- Lower half of an obstacle sensor's housing on a quadcopter's roof.
- Datum: centre of the roof's recess, at its floor; y aft, mm. The recess is eight-sided, 22.6 × 27.4, with 4 mm corners, and widens upward.
- From the roof: a 2.4 peg at (0, 10.5); two 1.4 mm screws from below at (5.5, −6.3) and (−5.5, 6.3), which go on into the cover; a lead whose plug needs a 5.2 hole at (5.5, 6.3).
- Circuit board, 17.4 × 21, underside at 3.1; solder points along x at its centre stand 0.6 below it.
- Cover: same outline, meets at 7.0.
- Four light tubes, 5.2 across, leave forward, aft and to both sides, their axes at 7.0.
- If the aircraft lands upside down, 120 N comes down on the board within a 6 mm circle at its centre.
- 100,000 a year, mould without slides.

The joint with the cover lies at the height of the tubes' axes, so each port becomes an open half-round notch. The tray then draws straight out of its mould. It is black ABS with 1.2 mm walls and a 1 mm floor, rounded by 0.5 mm inside. One degree of draft narrows it downward, which leaves about 0.1 mm all round in the recess.

Two bosses, 3.6 mm across, carry the board at 3.1 mm and let the screws through to the cover, so the same two screws clamp roof, base, board and cover.

The blow at the centre would bend the board if only the bosses held it. Two ribs, each 6 × 1.2 mm, stand under the loaded circle and pass it to the roof. About 10 mm² of their tops lies inside the circle, so 120 N gives 12 MPa. They stand 2.8 mm apart to clear the solder. The peg's hole is 2.6 mm and sets the direction.

CAD program (FreeCAD, mm):

```python
"""Turret base. The recess's floor, the brief's datum, lies at z = 43.2 (TURRET_SEAT); x and y are the brief's."""

import math
import FreeCAD as App
import Part
from FreeCAD import Vector

WALL, STOUT = 1.0, 1.2
DRAFT = 1.0
INNER_R = WALL / 2  # in the corners between walls
CLEAR = 1.6
BOSS = 3.1
TURRET_W = 22.6
TURRET_L = 27.4
TURRET_CORNER = 4
TURRET_SEAT = 43.2
TURRET_SEAM = 50.2
HOOD_D = 5.2
PORTS = [(0, 9.0), (90, 8.1), (180, 9.0), (270, 8.1)]  # each light tube's heading, and how far from the centre it begins
TURRET_SCREWS, TURRET_LEAD = [(5.5, -6.3), (-5.5, 6.3)], (5.5, 6.3)
TURRET_BOARD = (17.4, 21)
TURRET_BOARD_Z = 46.3
LEAD_HOLE = 5.2
TURRET_PEG = (0, TURRET_BOARD[1] / 2)
PEG_D = 2.4
SPACER_D = 6


def lean(height, angle=DRAFT):
    return abs(height) * math.tan(math.radians(angle))


def polar(centre, radius, angle):
    return centre[0] + radius * math.cos(math.radians(angle)), centre[1] + radius * math.sin(math.radians(angle))


def pin(at, root, tip, d, draft=0.0):
    """An upright boss or hole, d across at its tip and wider by the draft at its root."""
    if draft:
        return Part.makeCone(d / 2 + lean(tip - root, draft), d / 2, tip - root, Vector(*at, root))
    return Part.makeCylinder(d / 2, tip - root, Vector(*at, root))


def rib(x0, x1, y0, y1, root, tip, draft=0.6):
    """A block of these sizes at its tip, wider by the draft at its root."""
    x0, x1 = sorted((x0, x1))
    y0, y1 = sorted((y0, y1))

    def outline(grow, z):
        corners = [(x0 - grow, y0 - grow), (x1 + grow, y0 - grow), (x1 + grow, y1 + grow), (x0 - grow, y1 + grow)]
        return Part.makePolygon([Vector(x, y, z) for x, y in corners + corners[:1]])

    return Part.makeLoft([outline(lean(tip - root, draft), root), outline(0, tip)], True, True)


def eased(room, radius=INNER_R):
    """The room inside a cup with all its edges rounded, but for those of its mouth at the seam."""
    return room.makeFillet(radius, [e for e in room.Edges if e.CenterOfMass.z < TURRET_SEAM - 0.01])


def octagon(w, h, corner, z):
    x, y = w / 2, h / 2
    points = [
        (x, y - corner), (x - corner, y), (corner - x, y), (-x, y - corner),
        (-x, corner - y), (corner - x, -y), (x - corner, -y), (x, corner - y),
    ]
    return Part.makePolygon([Vector(px, py, z) for px, py in points + points[:1]])


def port_bores():
    return [
        Part.makeCylinder((HOOD_D + 0.05) / 2, 6, Vector(*polar((0, 0), 8.9, a), TURRET_SEAM), Vector(*polar((0, 0), 1, a), 0))
        for a, _ in PORTS
    ]


def turret_block(inset, floor):
    """The turret's plan, inset at the seam, and narrower by the draft down to this floor."""
    w, h, corner = TURRET_W - 2 * inset, TURRET_L - 2 * inset, TURRET_CORNER - 0.6 * inset
    d = lean(TURRET_SEAM - floor)
    bottom = octagon(w - 2 * d, h - 2 * d, corner - (2 - math.sqrt(2)) * d, floor)  # all eight sides move in by d
    return Part.makeLoft([bottom, octagon(w, h, corner, TURRET_SEAM)], True, True)


def make_turret_base():
    base = turret_block(0, TURRET_SEAT)
    room = turret_block(STOUT, TURRET_SEAT + WALL)
    base = base.cut(eased(room))
    base = base.cut(port_bores())
    bosses = [pin(at, TURRET_SEAT + 0.5, TURRET_BOARD_Z, BOSS + 0.5, DRAFT) for at in TURRET_SCREWS]
    ribs = [rib(-SPACER_D / 2, SPACER_D / 2, way * 1.4, way * 2.6, TURRET_SEAT + 0.5, TURRET_BOARD_Z) for way in (1, -1)]  # under the loaded circle
    base = base.multiFuse(bosses + ribs).removeSplitter()
    holes = [pin(at, TURRET_SEAT - 1, TURRET_BOARD_Z + 1, CLEAR) for at in TURRET_SCREWS]
    holes += [pin(TURRET_PEG, TURRET_SEAT - 1, TURRET_SEAT + 2, PEG_D + 0.2), pin(TURRET_LEAD, TURRET_SEAT - 1, TURRET_SEAT + 2, LEAD_HOLE)]
    return base.cut(holes)


result = make_turret_base()
Part.show(result)
```
